Front end of the sliding cage round a glider's 9 kg battery. Datum: the roll axis, y to the side, z up.
- Slides on two 12 mm rods at y = ±78, z = 45, in flanged bushes of 18 outside diameter.
- Two tie bars, tapped M4, at (±91, 14), and a brass weight, tapped M5, at (±18, -99), join it to the rear plate. Their screws may not stand proud in front.
- Behind it, two battery saddles with M4 screws at (±94, -39.5) and (±76, -68.5), and three 12 mm rubber pads at (0, -70) and (±48, 38).
- A cable trough rests on its top edge at z = 58, with an M3 screw at y = 35.
- Leads come off the axis just in front and must be free to turn.
- It rolls 55° each way inside hull ribs of radius 114.5, and at the fore end of its travel inside a hull joint of radius 112.5. It passes under a drive at z = 63, and rolls under a cable guard, 22 wide, fixed to the hull at z = 107.
- 12 kg in all, knocks of 2 g; 30 a year.

All the interfaces lie in one plane, so a flat plate does the job: 6 mm 6061-T6, laser cut, then drilled, reamed and tapped in a jig that keeps the bush bores true to each other.

The lower half is an arc of 108 mm radius, which clears the ribs by 6.5 mm and the joint by 4.5. Above the axis the sides lean in to a flat top at z = 58, which passes 5 mm under the drive. Its rounded corners sweep a radius of 103.8 mm, 3.2 inside the cable guard.

One wide window, from z = -50 to 24, gives the leads room to turn as they leave the axle. The rim left round it carries the pads, bushes and screws.

Tie bars and weight are held by countersunk screws, flush with the front face. The saddles' M4 threads go right through the 6 mm. The trough's M3 thread is tapped into the top edge, so no bracket is needed.

The part in build123d (millimetres):

```python
"""Front cage plate. y and z are the brief's; x runs aft along the roll axis from the glider's nose, and the front face is at x = 835."""

import math
from typing import NamedTuple
from build123d import *

AFT = (1, 0, 0)
FORE = (-1, 0, 0)
UP = (0, 0, 1)
DOWN = (0, 0, -1)
PITCHES = {2: 0.4, 2.5: 0.45, 3: 0.5, 4: 0.7, 5: 0.8, 6: 1, 8: 1.25}  # ISO coarse threads
CLEARANCE = {2: 2.4, 2.5: 2.9, 3: 3.4, 4: 4.5, 5: 5.5, 6: 6.6}  # ISO 273, medium
SINK = 2.24  # ISO 10642 head over thread diameter


def tan(angle):
    return math.tan(math.radians(angle))


def both_sides(*places):
    return [(side * y, z) for y, z in places for side in (1, -1)]


def moved(point, way, distance):
    return tuple(p + w * distance for p, w in zip(point, way))


def against(way):
    return tuple(-w for w in way)


def facing(point, way):
    """A place whose -z points along way: that of a screw, or of the hole that takes it."""
    across = Vector(way).cross(Vector(UP if abs(way[0]) > 0.99 else AFT))
    return Plane(point, x_dir=across, z_dir=against(way)).location


class Drilling(NamedTuple):
    """A hole from its mouth along way. pitch: it is tapped; run_out: plain core hole under a blind thread; coned: it ends in the drill's point."""
    at: tuple
    way: tuple
    d: float
    depth: float
    sink: float = 0
    pitch: float = 0
    run_out: float = 0
    blind: bool = False
    reamed: bool = False
    coned: bool = False
    sink_angle: float = 90

    def from_behind(self):
        return self._replace(at=moved(self.at, self.way, self.depth), way=against(self.way))


def clear(at, way, screw, depth, sunk=False):
    return Drilling(at, way, CLEARANCE[screw], depth, SINK * screw if sunk else 0)


def tapped(at, way, screw, depth, blind=True, pitch=0):
    pitch = pitch or PITCHES[screw]
    return Drilling(at, way, screw, depth, 0, pitch, 2 * pitch if blind else 0, blind)


def under(holes, screw, depth, blind=True, gap=0):
    """The threads that lie in line behind clearance holes."""
    return [tapped(moved(h.at, h.way, h.depth + gap), h.way, screw, depth, blind) for h in holes]


def drills(holes, proud=0.6):
    """The solids that a list of holes takes out of a piece."""
    tools = []
    for h in holes:
        r, core, flare = h.d / 2, (h.d - h.pitch) / 2, round(tan(h.sink_angle / 2), 9)
        mouth = [(h.sink / 2 + proud * flare, proud), (r, (r - h.sink / 2) / flare)] if h.sink else [(r, proud)]
        end = h.depth + (0 if h.blind else 0.8)
        foot = [(r, -end), (core, -end), (core, -end - h.run_out), (0, -end - h.run_out - h.coned * core * tan(31))] if h.run_out else [(r, -end), (0, -end - h.coned * r * tan(31))]
        section = Face(Wire.make_polygon([(u, 0, v) for u, v in [(0, proud), *mouth, *foot]]))
        tools.append(Solid.revolve(section, 360, Axis.Z).moved(facing(h.at, h.way)))
    return tools


def outline(points, plane=Plane.XY):
    """A closed sketch through points (u, v); (u, v, radius) is reached by an arc, clockwise if the radius is positive."""
    with BuildSketch(plane) as sketch:
        with BuildLine():
            for a, b in zip(points, [*points[1:], points[0][:2]]):
                if len(b) == 3:
                    RadiusArc(a[:2], b[:2], b[2])
                elif math.dist(a[:2], b) > 1e-6:
                    Line(a[:2], b)
        make_face()
    return sketch.sketch


def rounded(corners, plane=Plane.XY):
    """A polygon of corners (u, v, radius)."""
    with BuildSketch(plane) as sketch:
        with BuildLine():
            Polyline(*[c[:2] for c in corners], close=True)
        make_face()
        for u, v, radius in corners:
            if radius:
                fillet(sketch.vertices().sort_by_distance((u, v, 0))[0], radius)
    return sketch.sketch


RIB = 6
AFT_RINGS = (1014, 1212)
SHELF_RING_BACK = sum(AFT_RINGS) / 2 + RIB / 2
PITCH_TRAVEL = 115
END_FLOAT = 0.5
AXLE_COLLAR = 10
PLATE = 8
REAR_BEARING = SHELF_RING_BACK + END_FLOAT
REAR_PLATE = REAR_BEARING - AXLE_COLLAR - PLATE
RODS = both_sides((78, 45))
BUSH_D = 18
BUSH_FLANGE = 3
BOSS_R = 13
PACK_LENGTH = 188
CAGE = 6
CAGE_R = 108
CAGE_BACK = REAR_PLATE - BUSH_FLANGE - PITCH_TRAVEL / 2  # drawn at mid travel
PACK_BACK = CAGE_BACK - CAGE
PACK_PAD_GAP = 3
PACK_SADDLE = 14
PACK_SADDLE_SCREWS = ((94, -39.5), (76, -68.5))
CAGE_ROOM = PACK_LENGTH + PACK_PAD_GAP
ROOM_FRONT = PACK_BACK - CAGE_ROOM
CAGE_FRONT, CAGE_TOP = ROOM_FRONT - CAGE, RODS[0][1] + BOSS_R
TIE_BARS = both_sides((91, 14))
WEIGHT_SCREWS = both_sides((18, -99))
HOUSING_TOP = 102
TROUGH_Z = 62
TROUGH_KEEL_Y = 35


def at_x(x, places):
    return [(x, y, z) for y, z in places]


TROUGH_HOLES = [clear((x, TROUGH_KEEL_Y, TROUGH_Z), DOWN, 3, TROUGH_Z - CAGE_TOP, True) for x in (CAGE_FRONT + CAGE / 2, CAGE_BACK - CAGE / 2)]
FRONT_CAGE_HOLES, REAR_CAGE_HOLES = ([clear(p, way, d, CAGE, True) for d, places in ((4, TIE_BARS), (5, WEIGHT_SCREWS)) for p in at_x(x, places)]
                                     for x, way in ((CAGE_FRONT, AFT), (CAGE_BACK, FORE)))
FRONT_SADDLE_HOLES, REAR_SADDLE_HOLES = ([clear(p, way, 4, PACK_SADDLE) for p in at_x(x, both_sides(*PACK_SADDLE_SCREWS))]
                                         for x, way in ((ROOM_FRONT + PACK_SADDLE, FORE), (PACK_BACK - PACK_SADDLE, AFT)))
FRONT_CAGE_THREADS, REAR_CAGE_THREADS = (under(holes, 4, CAGE, blind=False) + under([trough], 3, 7) for holes, trough in zip((FRONT_SADDLE_HOLES, REAR_SADDLE_HOLES), TROUGH_HOLES))


def cage_plan(x, ear):
    """ear: a lug on top, which only the rear plate has. The front plate has none, and one wide window, in which the leads turn as they leave the axle."""
    crown = [(24, CAGE_TOP), (24, HOUSING_TOP + 1), (-20, HOUSING_TOP + 1), (-52, 80), (-52, CAGE_TOP)] * ear
    window, web = [(62, -50, 12), (84, -8, 12), (56, 24, 12)], [(9, 24, 8), (9, -50, 8)]
    with BuildSketch(Plane.YZ.offset(x)) as plan:
        add(outline([(CAGE_R, 0), (RODS[0][0] + 9, CAGE_TOP), *crown, (-RODS[0][0] - 9, CAGE_TOP), (-CAGE_R, 0), (0, -CAGE_R, -CAGE_R), (CAGE_R, 0, -CAGE_R)]))
        fillet(plan.vertices().filter_by_position(Axis.Y, 1, CAGE_R), 6)
        for side in (1, -1):
            add(rounded([(side * y, z, r) for y, z, r in window + (web if ear else [(0, z, 0) for _, z, _ in web])]), mode=Mode.SUBTRACT)
    return plan.sketch


def bush_seats(x, way):
    return [Drilling(p, way, BUSH_D, CAGE, reamed=True) for p in at_x(x, RODS)]


with BuildPart() as plate:
    extrude(cage_plan(CAGE_FRONT, False), CAGE, dir=AFT)
    add(drills(FRONT_CAGE_HOLES + FRONT_CAGE_THREADS + bush_seats(CAGE_FRONT, AFT)), mode=Mode.SUBTRACT)

result = plate.part
```
